The head of a microscope rests and turns on this part, which also closes its hollow body against dust. It lies in a recess 0.7 mm deep, whose rim must stay 0.3 mm clear of what is below, bounded by sides at x = ±38.2 mm, a rear arc of 41.7 mm radius about the turning axis, and two front edges from (±38.2, -29.9) that meet at (0, -36.4), rounded to 40 mm radius there and to 1.5 mm at their outer ends; below are an aluminium ring, 65 to 71 mm in diameter, that carries 12.5 N, and the spigot inside it. Four M3 screws at 26.5 mm radius on the x and y axes and two 3 mm pins at (±17.5, 21) pass through, as do prisms and light within x ±21.3 and y -13.4 to 9.6; 10,000 a year, indoors.

A flat plate with holes, 10,000 times a year, is a stamping. It is pierced and blanked from 1 mm DC01 steel, which stands 0.3 mm out of the recess and keeps the rim clear. Steel also slides on the aluminium ring without the galling that two aluminium faces risk. It is blackened, since it lies beside the light path.

The outline follows the recess with a gap of 0.2 mm at the sides and back and a little over 0.3 mm at the front, so the plate drops in but still laps the ledge.

One opening, 45 x 32 mm with 3 mm corners, clears both prisms and their light. It leaves 2.3 mm of metal to the nearest screw holes, more than twice the thickness, which pierces cleanly.

All six holes are 3.4 mm. The pins pass loosely, so they align the parts above and below, and the plate cannot fight them.

The part in FreeCAD (millimetres):

```python
"""Head floor."""

import FreeCAD as App
import Part
from FreeCAD import Vector

SIDES = (1, -1)  # right, left
CLEAR = {2: 2.4, 2.5: 2.9, 3: 3.4, 4: 4.5}
HEAD_HALF = 39.5
HEAD_NOSE = -38.5
HEAD_CORNER = -32
HEAD_R = 43
FLOOR_T = 1
FLOOR_INSET = 1.3
HEAD_SCREW_R = 26.5
HEAD_PINS = [(s * 17.5, 21) for s in SIDES]
HEAD_SCREWS = [(x * HEAD_SCREW_R, y * HEAD_SCREW_R) for x, y in ((1, 0), (0, 1), (-1, 0), (0, -1))]


def upright_edges(shape):
    """Vertical edges, from the nose to the back."""
    edges = [e for e in shape.Edges if e.BoundBox.ZLength > FLOOR_T / 2]
    return sorted(edges, key=lambda e: e.CenterOfMass.y)


def through(shape, places, d, depth):
    return shape.cut([Part.makeCylinder(d / 2, depth, Vector(x, y, 0)) for x, y in places])


def head_plan(inset):
    half, r, front = HEAD_HALF - inset, HEAD_R - inset, 1.6 * inset
    corner = (r * r - half * half) ** 0.5
    left, right = Vector(-half, corner, 0), Vector(half, corner, 0)
    sides = Part.makePolygon([
        left,
        Vector(-half, HEAD_CORNER + front, 0),
        Vector(0, HEAD_NOSE + front, 0),
        Vector(half, HEAD_CORNER + front, 0),
        right,
    ])
    back = Part.Arc(right, Vector(0, r, 0), left).toShape()
    return Part.Face(Part.Wire(sides.Edges + [back]))


floor = head_plan(FLOOR_INSET + 0.2).extrude(Vector(0, 0, FLOOR_T))
floor = floor.makeFillet(40, upright_edges(floor)[:1])  # nose
floor = floor.makeFillet(1.5, upright_edges(floor)[2:4])  # front corners

opening = Part.makeBox(45, 32, FLOOR_T, Vector(-45 / 2, -32 / 2, 0))
opening = opening.makeFillet(3, upright_edges(opening))
floor = floor.cut(opening)

floor = through(floor, HEAD_SCREWS + HEAD_PINS, CLEAR[3], FLOOR_T)

result = floor
Part.show(result)
```
